A robot arm's round foot has to stand true on a welded steel deck that is neither quite flat nor drilled for it. Design the piece between them. Positions are from the arm's vertical axis.

- Foot: a flange 234 mm across, with four M10 screws on a 214 mm circle at 45° to the deck's long side. They reach 18 mm below the flange.
- The foot also has a hole and a slot for 8 mm dowels, 106 mm to either side across the deck, 11 mm deep.
- Deck: 12 mm thick, with four M12 threads at 246 × 400 mm.
- Overturning moment up to 2.4 kN m when a brake catches, turning torque up to 1.5 kN m.
- An arm that has been taken off must return to the same place.
- The foot's O-ring seals on this piece.
- Up to 360 × 600 mm of deck is free.
- 500 a year.

Tooling plate comes flat, so I cut a 290 × 450 mm rectangle from 20 mm 6061 and machine only the holes. Screwed straight onto the uneven deck, though, it wouldn't stay flat: over the 400 mm between its screws, 48 × 69 000 × 193 000 / 400³ = 10 kN bends it by 1 mm, and each M12 pulls with some 40 kN. So the plate must be bedded on the deck in metal-filled epoxy, with the M12 screws only finger-tight until it has set. The foot and its O-ring then get a true face, and the welded deck needs no milling.

The foot's M10 threads have 18 mm of engagement, which suits aluminium. The worst pull comes when the arm leans along a diagonal of their square: one screw then takes about 2400 / 0.214 = 11 kN. The M12 heads are sunk 7 mm. That lets an M12 × 25 use the deck's full 12 mm, and the heads lie well outside the flange.

Two reamed holes, 10 mm deep, take the dowels that bring the arm back to its place. If the screws' friction failed, the dowels would carry the torque: 1500 / 0.212 = 7.1 kN each, or 88 MPa on the aluminium. The plate is anodised against wear and damp.

The model, in build123d:

```python
"""Adapter plate."""

from types import SimpleNamespace as Sizes
from build123d import *

PITCH = {3: 0.5, 4: 0.7, 5: 0.8, 6: 1, 8: 1.25, 10: 1.5, 12: 1.75, 16: 2}
CLEAR = {3: 3.4, 4: 4.5, 5: 5.5, 6: 6.6, 8: 9, 10: 11, 12: 13.5}
HEAD = {3: 5.5, 4: 7, 5: 8.5, 6: 10, 8: 13, 10: 16, 12: 18}
FOOT = Sizes(d=196, flange=234, flange_high=22, wall=13, bolt=10, bolt_length=40, bolt_r=107, bolts=4, dowel=8, dowel_r=106, dowel_depth=11)
PLATE = Sizes(wide=290, long=450, thick=20, corner=6, bolts=(246, 400), bolt=12, bolt_length=25, sunk=7)
DOWN = (Align.CENTER, Align.CENTER, Align.MAX)


def polar(r, angle, z=0):
    return Rot(0, 0, angle) * Pos(r, 0, z)


def circle_of(pcd, count, z=0, first=0):
    return [polar(pcd / 2, first + k * 360 / count, z) for k in range(count)]


def holes(places, d, depth, tap=0, ream=False, sink=0, blind=False):
    """Equal holes that run down from their places. tap: the thread's pitch; sink: the countersink's diameter."""
    return Sizes(places=list(places), d=d, depth=depth, tap=tap, ream=ream, sink=sink, blind=blind)


def tapped(places, d, depth, blind=False):
    return holes(places, d, depth, tap=PITCH[d], blind=blind)


def drill(*groups):
    """Cuts holes into the part that is being built. A blind thread is drilled three pitches deeper."""
    for h in groups:
        with Locations(*h.places):
            with Locations((0, 0, h.d / 2)):
                Cylinder(h.d / 2, h.depth + h.d / 2, align=DOWN, mode=Mode.SUBTRACT)
            if h.blind and h.tap:
                Cylinder((h.d - h.tap) / 2, h.depth + 3 * h.tap, align=DOWN, mode=Mode.SUBTRACT)
            if h.sink:
                with Locations((0, 0, 0.1)):
                    Cone(h.d / 2, h.sink / 2 + 0.1, (h.sink - h.d) / 2 + 0.1, align=DOWN, mode=Mode.SUBTRACT)


def foot_bolts(z):
    return circle_of(2 * FOOT.bolt_r, FOOT.bolts, z, 45)


def foot_dowels(z):
    return circle_of(2 * FOOT.dowel_r, 2, z)


def grid(x, y, z=0):
    return [Pos(i * x / 2, k * y / 2, z) for i in (-1, 1) for k in (-1, 1)]


def adapter_plate_holes():
    top = PLATE.thick
    return [holes(grid(*PLATE.bolts, top), CLEAR[PLATE.bolt], top), tapped(foot_bolts(top), FOOT.bolt, top), holes(foot_dowels(top), FOOT.dowel, 10, ream=True, blind=True)]


with BuildPart() as plate:
    with BuildSketch():
        RectangleRounded(PLATE.wide, PLATE.long, PLATE.corner)
    extrude(amount=PLATE.thick)
    drill(*adapter_plate_holes())
    with Locations(*grid(*PLATE.bolts, PLATE.thick)):
        Hole(HEAD[PLATE.bolt] / 2 + 1, PLATE.sunk)

result = plate.part
```
